A gear shaft in a servo needs a plain bearing at each end, the same part twice, so 10,000 a year. The hardened journal is 1.99 mm in diameter and reaches 1.95 mm past the bearing's thrust face. It turns at about 1,000 rpm in grease and presses sideways with up to 150 N at stall. Its 2.8 mm shoulder runs against the thrust face.

The housing is aluminium with a 3 mm reamed hole, at least 1.8 mm deep, below a recess 4.2 mm across and 0.3 mm deep. The thrust face must stand 0.1 mm above the housing's surface, whatever the depth of the hole. Radial play should be no more than about 0.01 mm on the diameter, as it adds to the servo's backlash.

Phosphor bronze suits a hard journal in grease at this pressure: 150 N on a 2 mm bore with 1.75 mm of real contact is 43 MPa. The bush is turned, and bore and seat are cut in one chucking so that they share an axis.

A flange 4 mm across and 0.4 mm thick stops in the 0.3 mm recess. That sets the thrust face 0.1 mm proud, and the other end hangs free in the hole. The bush is 2.1 mm long in all.

The outside is 3.016 mm for a press fit. Pressing closes the bore, so it is reamed 0.01 mm over and the bush goes in on a sizing pin. It ends at 2.00 mm and leaves the 0.01 mm of play asked for. Small chamfers lead in the bush and the journal.

The part in build123d (millimetres):

```python
"""Small bush. The bore is drawn as fitted, at 2.00 mm; it is reamed to 2.01 mm before the bush is pressed in."""

from collections import namedtuple
from build123d import *

EDGE = 0.2
MOUTH = 0.1  # chamfer at the bore's mouth; the lead-in end is also this much under the 3 mm hole on each side
Bush = namedtuple("Bush", "bore d length press flange_d", defaults=[0])
SMALL_BUSH = Bush(2, 3, 2.1, 0.016, 4)  # second shaft, 150 N and 43 MPa at stall
FLANGE = 0.4
NOSE = 0.5  # only for a bush without a flange, so not used here


def section(points):
    """Half a section about Z, from (diameter, z) points."""
    with BuildSketch(Plane.XZ) as half:
        Polygon(*[(d / 2, z) for d, z in points], align=None)
    return half.sketch


def turned(points):
    with BuildPart() as round_body:
        revolve(section(points), Axis.Z)
    return round_body.part


def seat(d, depth, mouth=EDGE):
    return turned([(0, 0), (d + 2 * mouth, 0), (d, -mouth), (d, -depth), (0, -depth)])


def bush_profile(bush):
    """(diameter, z) along the outside, from the end that enters the seat to the thrust face at z = 0."""
    d, tip, end = bush.d + bush.press, bush.d - 2 * MOUTH, -bush.length
    if bush.flange_d:
        return [(tip, end), (d, end + EDGE), (d, -FLANGE), (bush.flange_d, -FLANGE), (bush.flange_d, 0)]
    return [(tip, end), (tip, end + NOSE), (d, end + NOSE + MOUTH), (d, 0)]


bush = SMALL_BUSH

with BuildPart() as sleeve:
    revolve(section([(0, -bush.length), *bush_profile(bush), (0, 0)]), Axis.Z)
    add(seat(bush.bore, bush.length, MOUTH), mode=Mode.SUBTRACT)

result = sleeve.part
```
